This plate is the fixed friction face of a spring-applied holding brake inside a robot joint. Springs press a lined disc against it. Distances run forward from the friction face.
- Lining: a ring of 44 to 52 mm diameter, pressed on with 372 N. The plate takes up to 3.1 N m from it.
- Three spacers of 5 mm diameter stand behind the plate on a 58 mm circle, 120° apart. M2.5 screws pass from the front through plate and spacers into the brake's magnet body.
- The released disc has only 0.2 mm of free travel, so the face must be flat and stay flat under load.
- The motor's rotor spins at 3.1 mm; nothing may touch it.
- A 21 mm hub passes through the middle during assembly.
- The whole brake is lowered through a guard ring of 69.5 mm bore.
- Dry running, indoor air. 1,500 a year.

Only 3.1 mm lie between lining and rotor. The plate takes 2.5 mm of that and leaves 0.6 mm of air. In so little thickness steel bends about a third as much as aluminium, so it is S235, cut by laser. Both faces are then ground flat, because a warped face would rub on a disc with 0.2 mm of travel.

The screw holes are countersunk from the front. Raised heads would strike the rotor.

The body is a ring of 39 to 58 mm, which supports the lining with 2.5 mm to spare inside and 3 mm outside. The hub passes its bore easily. At the screws the ring grows three round ears of 10 mm, enough for the 5.6 mm heads. They reach 68 mm across and clear the guard by 0.75 mm. A full disc of that size would be heavier.

At each screw the plate passes on 372/3 = 124 N of spring force, and 3,100/(3 x 29) = 36 N sideways from its own friction face.

The model, in CadQuery:

```python
"""Counter plate. Its front face, with the countersinks, lies on z = 0; z runs backward, to the friction face at z = 2.5."""

from math import cos, radians, sin
import cadquery as cq


def polar(radius, angle):
    return radius * cos(radians(angle)), radius * sin(radians(angle))


def circle_of(diameter, count, start=0):
    return [polar(diameter / 2, start + 360 * i / count) for i in range(count)]


CLEAR = {2: 2.4, 2.5: 2.9, 3: 3.4}
SINK = 2.24  # ISO 10642 head over its thread size
BRAKE_CIRCLE = 58
SPACER_START = 60
SPACER_HOLES = circle_of(BRAKE_CIRCLE, 3, SPACER_START)
PLATE_D, PLATE_BORE, PLATE_T, PLATE_EAR = 58, 39, 2.5, 10


plate = (
    cq.Workplane("XY")
    .circle(PLATE_D / 2)
    .circle(PLATE_BORE / 2)
    .extrude(PLATE_T)
    .pushPoints(SPACER_HOLES)
    .circle(PLATE_EAR / 2)
    .extrude(PLATE_T)
    .faces("<Z")
    .workplane(origin=(0, 0, 0))
    .pushPoints(SPACER_HOLES)
    .cskHole(CLEAR[2.5], SINK * 2.5, 90)
)

result = plate
```
